Scraps rinsed off a griddle must be caught before the drain and emptied by hand, without tools, beside a hot plate. The catcher sits in an opening of 32 x 104 mm in the gutter's 2 mm floor. Put the datum at the opening's centre on the floor, with x outward across the gutter. Below is a chamber 36 x 116 inside and 47 deep. Above, it must lift straight out between the plate's edge at x -19 and the gutter wall at x 18; the worktop is 55 above the floor. The water, 4 L/min with hot fat and salt in it, arrives along the gutter from both ends of the opening. Anything over 8 mm should stay behind. It gets knocked out against a bin every night, and we need 300 a year.

The gap of 37 mm between plate and wall sets the width. A basket of 28 x 100 mm passes it, and has 2 mm of play all round in the floor's opening. At 28 mm deep it leaves about 19 mm of chamber free below.

I cut it from 1.5 mm 304 with the laser and fold it, then tumble it so that no edge cuts a hand. The slots are 2.5 mm wide at 6 mm pitch, in the floor and all four walls. They open about 15 cm², plenty for 4 L/min while it fills.

Ears 10 mm long at the two ends rest on the gutter floor and let the water in over them. The long walls rise at least 4 mm above the floor, so the inner one can't catch under the opening's edge.

The outer wall continues as a 52 mm wide handle. It cranks inward, leaving 16 mm to the gutter wall for a fingertip, and ends in a tab just above the worktop.

CAD program (FreeCAD, mm):

```python
"""Strainer. Hangs in the sump by two ears; z = 0 is the gutter's floor."""

import FreeCAD as App
import Part
from FreeCAD import Vector

T = 1.5
WELL_H = 55  # at the drain
TAB_X, TAB_L, TAB_W, TAB_Z = 371, 24, 52, WELL_H + 2  # the strainer's handle
DRAIN_X, BASKET_W, BASKET_L, BASKET_H = 369, 28, 100, 28  # the basket lifts straight out between plate and wall
BASKET_RIM = 4
EAR = 10
CRANK_Z = 20
SLOT, SLOT_PITCH, SLOTS = 2.5, 6, 14
Z = Vector(0, 0, 1)
XZ = App.Rotation(Vector(1, 0, 0), 90)
YZ = App.Rotation(Vector(1, 1, 1), 120)


def fold(plane, width, t, *points):
    """Sheet with bends of inside radius t: the points trace one face, the metal lies left of them."""
    p = [Vector(a, b, -width / 2) for a, b in points]
    along = [(b - a).normalize() for a, b in zip(p, p[1:])]
    setback = [0]  # from each corner to the start of its bend
    for u, v in zip(along, along[1:]):
        turn = u.cross(v).z / (1 + u.dot(v))
        setback.append(2 * t * turn if turn > 0 else -t * turn)
    setback.append(0)

    face, back = [], []  # start and end of each flat, then the middle of the bend
    for i, u in enumerate(along):
        left = Z.cross(u)
        for q in (p[i] + u * setback[i], p[i + 1] - u * setback[i + 1]):
            face.append(q)
            back.append(q + left * t)
        if i + 1 < len(along):
            v = along[i + 1]
            centre = face[-1] + left * (2 * t if left.dot(v) > 0 else -t)
            outward = (u - v).normalize()
            for side in (face, back):
                side.append(centre + outward * side[-1].distanceToPoint(centre))

    edges = []
    for side, following in ((face, back[-1]), (back[::-1], face[0])):
        for i in range(0, len(side), 3):
            edges.append(Part.LineSegment(side[i], side[i + 1]).toShape())
            if i + 3 < len(side):
                edges.append(Part.Arc(side[i + 1], side[i + 2], side[i + 3]).toShape())
        edges.append(Part.LineSegment(side[-1], following).toShape())

    sheet = Part.Face(Part.Wire(edges)).extrude(Vector(0, 0, width))
    sheet.Placement = App.Placement(Vector(0, 0, 0), plane)
    return sheet


def slots(plane, z, count, length, depth):
    """Row of slots along the plane's x, each long in its y, centred at height z."""
    r, s, h = SLOT / 2, (length - SLOT) / 2, -depth / 2
    a, b, c, d = Vector(-r, -s, h), Vector(r, -s, h), Vector(r, s, h), Vector(-r, s, h)
    outline = Part.Wire([
        Part.Arc(a, Vector(0, -s - r, h), b).toShape(),
        Part.LineSegment(b, c).toShape(),
        Part.Arc(c, Vector(0, s + r, h), d).toShape(),
        Part.LineSegment(d, a).toShape(),
    ])
    slot = Part.Face(outline).extrude(Vector(0, 0, depth))
    row = Part.makeCompound(
        [slot.translated(Vector((i - (count - 1) / 2) * SLOT_PITCH, 0, 0)) for i in range(count)]
    )
    row.Placement = App.Placement(Vector(0, 0, z), plane)
    return row


x, y, low, handle = BASKET_W / 2, BASKET_L / 2, -BASKET_H, TAB_X - DRAIN_X

basket = fold(XZ, BASKET_L - 5 * T, T, (-x, BASKET_RIM), (-x, low), (x, low), (x, CRANK_Z),
              (handle, CRANK_Z + x - handle), (handle, TAB_Z), (handle + TAB_L, TAB_Z))
for side_y in (-TAB_W / 2 - y, TAB_W / 2):
    basket = basket.cut(
        Part.makeBox(2 * TAB_L, y, TAB_Z, Vector(handle - TAB_L, side_y, BASKET_RIM))
    )  # narrows the handle
basket = basket.fuse(
    fold(YZ, BASKET_W - 5 * T, T, (-y - EAR, 0), (-y, 0), (-y, low), (y, low), (y, 0), (y + EAR, 0))
).removeSplitter()

for plane, count, reach in ((YZ, SLOTS, x), (XZ, 3, y)):
    basket = basket.cut(slots(plane, low / 2, count, BASKET_H - 10 * T, 2 * reach))
basket = basket.cut(slots(App.Rotation(Z, 90), low + T / 2, SLOTS, BASKET_W - 10 * T, T))

result = basket.removeSplitter()
Part.show(result)
```
